- Inlet-side wall of a centrifugal fan's spiral housing, in an air shower cabinet.
- Datum: the fan's axis, x toward the outlet side, y up (mm).
- The housing's spiral wall is 2 mm aluminium and is welded to this part. Its inner face lies at x 215, y -195 and x -175, with lower corners of R200 and R185.
- Above, a flat mounting flange, also aluminium, lies at y 230.
- The 280 mm wheel goes in through this wall after welding. An inlet bell, 324 across with a throat of 163, then covers the opening; its three M4 screws sit on a 306 circle at 30, 150 and 270 degrees. Nobody can reach behind them.
- Inside pressure 750 Pa; shaking at 46 Hz. The whole fan hangs on soft rubber and should weigh about 9 kg.
- The finished fan passes a window of 630 x 610.
- Room air through a coarse (G4) prefilter, 10 to 35 °C. Make 800 a year.

With the wheel going in last, this wall needs a large hole: a 290 mm eye, which passes the 280 mm wheel with 5 mm to spare all round.

The plate is 4 mm aluminium 5052, laser cut. It welds to the aluminium spiral and flange, and weighs about 1 kg; the same plate in steel would be near 3 kg, too much for a 9 kg fan.

The thickness serves the bell's screws. No nut can be held behind them, so the three holes are drilled and tapped M4 in the plate itself, where 4 mm gives 4 / 0.7 = 5.7 turns. The pressure on the bell is small: 0.045 m² x 750 Pa = 34 N, or 11 N a screw.

Below and beside the spiral the edge follows 8 mm outside its inner face. Past the 2 mm wall that leaves a 6 mm ledge for the weld. The top edge is cut straight at y 230, to meet the flange.

CAD program (build123d, mm):

```python
"""Scroll front. The impeller goes in through its eye."""

import math
from build123d import *

NECK = 230
SCROLL_T = 4  # deep enough for the bell's M4 threads
SCROLL = (215, 195, 175, 158)  # from the axis to the wrap: outlet side, bottom, far side, top
SCROLL_R = (200, 185, 163, 150)
SCROLL_LAND, SCROLL_EYE = 8, 290
BELL_PCD = 306
BELL_SCREWS = 3
X, Y, Z = Vector(1, 0, 0), Vector(0, 1, 0), Vector(0, 0, 1)
STANDING = (Align.CENTER, Align.CENTER, Align.MIN)


def facing(point, way=Z, across=None):
    """A place at point, with its z along way and its x along across."""
    return Plane(Vector(point), x_dir=across or (Y if abs(way.X) > 0.5 else X), z_dir=way).location


def polar(radius, angle):
    return radius * math.cos(math.radians(angle)), radius * math.sin(math.radians(angle))


def circle_of(pcd, count, start):
    return [polar(pcd / 2, start + 360 * k / count) for k in range(count)]


def holes(spots, d, depth, way=Z):
    with Locations(*[facing(spot, way) for spot in spots]):
        Cylinder(d / 2, depth, align=STANDING, mode=Mode.SUBTRACT)


BELL_SPOTS = circle_of(BELL_PCD, BELL_SCREWS, 30)


def scroll_side():
    near, bottom, far = (size + SCROLL_LAND for size in SCROLL[:3])
    with BuildPart() as part:
        with BuildSketch() as outline:
            Polygon((near, NECK), (-far, NECK), (-far, -bottom), (near, -bottom), align=None)
            for x, radius in ((near, SCROLL_R[0]), (-far, SCROLL_R[1])):
                fillet(outline.vertices().sort_by_distance((x, -bottom))[0], radius + SCROLL_LAND)
        extrude(amount=SCROLL_T)
    return part.part


with BuildPart() as part:
    add(scroll_side())
    holes([(0, 0)], SCROLL_EYE, SCROLL_T)
    holes(BELL_SPOTS, 4, SCROLL_T)

result = part.part
```
